A tilting housing for a robot's camera, hung between two ears. Datum: tilt axis, mid-width; x along the axis, f forward, lens level.

- Ears at x ±22; surrounding hull at radius 31, open forward and above.
- Badge on top: a raised ring, 21 across and 1 high.
- Tilt: 46° down to 4° up. Complete pod about 65 g; drive rated 0.06 N·m.
- Micro servo inside, 23 × 12 × 22.5, output on the axis toward −x. Its flange rests at x −11, screws at z −8.5 and 19.5. Its 14 mm horn passes out to the ear.
- Camera board 28 × 25 × 1.6, its back at f 9. The lens, 19 across, screws in from the front and reaches f 36.
- A lid with a ball bearing closes the +x side, screwed at x 16.5: (f −18, z 15.5) and (f 10, z −21.5).
- Leads leave below.
- Knock: 30 N sideways, 24.5 above the axis.
- 20 a year, indoors.

A cylinder about the tilt axis keeps the same gap at every angle. At 59 mm across and 41 mm wide it leaves 1.5 mm to the hull and to each ear. The badge stands 1 mm proud, but stays in the open above the hull at every tilt.

It is printed in PETG standing on its closed side, so the ribs and posts inside grow upright. The round wall is 2 mm thick and the closed side 2.4 mm.

All but the lens enters from the open side. The camera board slides into two grooved ribs and needs no screws. The lens then goes in through a 19.6 mm bore and keeps the board from sliding out. A 26 mm boss round the bore, with a 3.2 mm wall, guards the lens up to its last 4 mm.

The servo's flange sits on two posts, and a 15 mm hole lets its horn through. With all 65 g at the lens tip the drive would need 0.023 N·m, well within its rating. The sideways knock is still to be tested.

The model, in OpenSCAD:

```openscad
// Camera drum. The origin is the brief's datum, with z up; the lens looks toward -y, so f = -y.

$fn = 192;
eps = 0.01;

WALL = 2.4;
LEAD = 0.4;
PLAY = 0.3;
PILOT_22 = 1.75;
PCB_T = 1.6;
POD_R = 29.5;
POD_HALF = 20.5;
LENS_D = 19;
LENS_BOSS_D = 26;
LENS_BOSS_TIP = 32;
LENS_BOSS_FILLET = 2.5;
BADGE_D = 21;
BADGE_BORE = 15.5;
BADGE_H = 1;
BADGE_ANGLE = 85;
CAMERA = [28, 25];
CAMERA_Y = -9;
MICRO = [23, 12, 22.5];
MICRO_END = 6;
MICRO_FLANGE = [-11, -8.5];
MICRO_HOLES = [-8.5, 19.5];
MICRO_HORN = [14, 5, 2];
LID_BOSS = 4;
LID_SCREWS = [[18, 15.5], [-10, -21.5]];
POD_EXIT = [14, 7];  // way for the leads
POD_EXIT_ANGLE = -65;

POD_ROOM = POD_R - 2;
LID_SEAT = POD_HALF - LID_BOSS;
inside = WALL - POD_HALF;

// A box between the limits given on each axis.
module block(x, y, z) {
    translate([min(x), min(y), min(z)])
        cube([max(x) - min(x), max(y) - min(y), max(z) - min(z)]);
}

// A hole from its mouth toward -x, with a lead-in of that depth.
module hole(at, d, depth, lead = 0) {
    translate(at) rotate([0, -90, 0]) translate([0, 0, -eps]) {
        cylinder(d = d, h = depth + eps);
        if (lead > 0)
            cylinder(r1 = d / 2 + lead + eps, r2 = d / 2 - eps, h = lead + 2 * eps);
    }
}

module lens_boss() {
    r = LENS_BOSS_D / 2;
    f = LENS_BOSS_FILLET;
    rotate([90, 0, 0]) rotate_extrude() hull() {
        square([r, LENS_BOSS_TIP - f]);
        square([r - f, LENS_BOSS_TIP]);
        translate([r - f, LENS_BOSS_TIP - f]) circle(f);
    }
}

module pod() {
    rotate([0, 90, 0]) rotate_extrude() polygon([
        [0, -POD_HALF],
        [POD_R - LEAD, -POD_HALF],
        [POD_R, -POD_HALF + LEAD],
        [POD_R, POD_HALF],
        [0, POD_HALF]
    ]);
}

module badge() {
    intersection() {
        rotate([90 - BADGE_ANGLE, 0, 0]) difference() {
            cylinder(d = BADGE_D, h = 2 * POD_R);
            translate([0, 0, -eps]) cylinder(d = BADGE_BORE, h = 2 * POD_R + 2 * eps);
        }
        rotate([0, 90, 0]) cylinder(r = POD_R + BADGE_H, h = 2 * POD_HALF, center = true);
    }
}

module shell() {
    difference() {
        union() {
            lens_boss();
            pod();
            badge();
        }
        hole([POD_HALF, 0, 0], 2 * POD_ROOM, POD_HALF - inside, LEAD);
        rotate([90, 0, 0]) cylinder(d = LENS_D + 2 * PLAY, h = LENS_BOSS_TIP + eps);
    }
}

// Ribs for the camera board, and posts for the lid
module ribs() {
    translate([inside - eps, 0, 0]) rotate([90, 0, 90])
        linear_extrude(LID_SEAT - inside + eps) intersection() {
            union() {
                translate([CAMERA_Y - PCB_T / 2, 0]) difference() {
                    square([PCB_T + 3.6, 2 * POD_R], center = true);
                    square([POD_R, CAMERA[1] - 3], center = true);
                }
                for (at = LID_SCREWS) translate(at) circle(4);
            }
            circle(POD_ROOM + 1);
        }
}

// Room for the camera board, with the lead-in of the grooves
module camera_grooves() {
    w = (PCB_T + PLAY) / 2;
    translate([0, CAMERA_Y - PCB_T / 2, 0])
        linear_extrude(CAMERA[1] + PLAY, center = true) polygon([
            [-CAMERA[0] / 2, -w],
            [LID_SEAT - 2 * LEAD, -w],
            [LID_SEAT, -w - LEAD],
            [POD_HALF, -w - LEAD],
            [POD_HALF, w + LEAD],
            [LID_SEAT, w + LEAD],
            [LID_SEAT - 2 * LEAD, w],
            [-CAMERA[0] / 2, w]
        ]);
}

// Posts under the servo's flanges
module servo_posts() {
    ends = [-MICRO_END - PLAY, MICRO[0] - MICRO_END + PLAY];
    for (i = [0, 1]) {
        z = MICRO_HOLES[i];
        block([inside - eps, MICRO_FLANGE[0]], [-4, 4], [ends[i], z + sign(z) * 3.5]);
    }
}

module lead_exit() {
    rotate([POD_EXIT_ANGLE - 90, 0, 0]) translate([0, 0, POD_R - 5])
        linear_extrude(POD_R) hull()
            for (side = [-1, 1])
                translate([side * (POD_EXIT[0] - POD_EXIT[1]) / 2, 0]) circle(d = POD_EXIT[1]);
}

difference() {
    union() {
        shell();
        ribs();
        servo_posts();
    }
    camera_grooves();
    for (at = LID_SCREWS)
        hole([LID_SEAT, at[0], at[1]], PILOT_22, 9);
    for (z = MICRO_HOLES)
        hole([MICRO_FLANGE[0], 0, z], PILOT_22, 8);
    translate([-POD_HALF - eps, 0, 0]) rotate([0, 90, 0])
        cylinder(d = MICRO_HORN[0] + 1, h = WALL + 2 * eps);
    lead_exit();
}
```
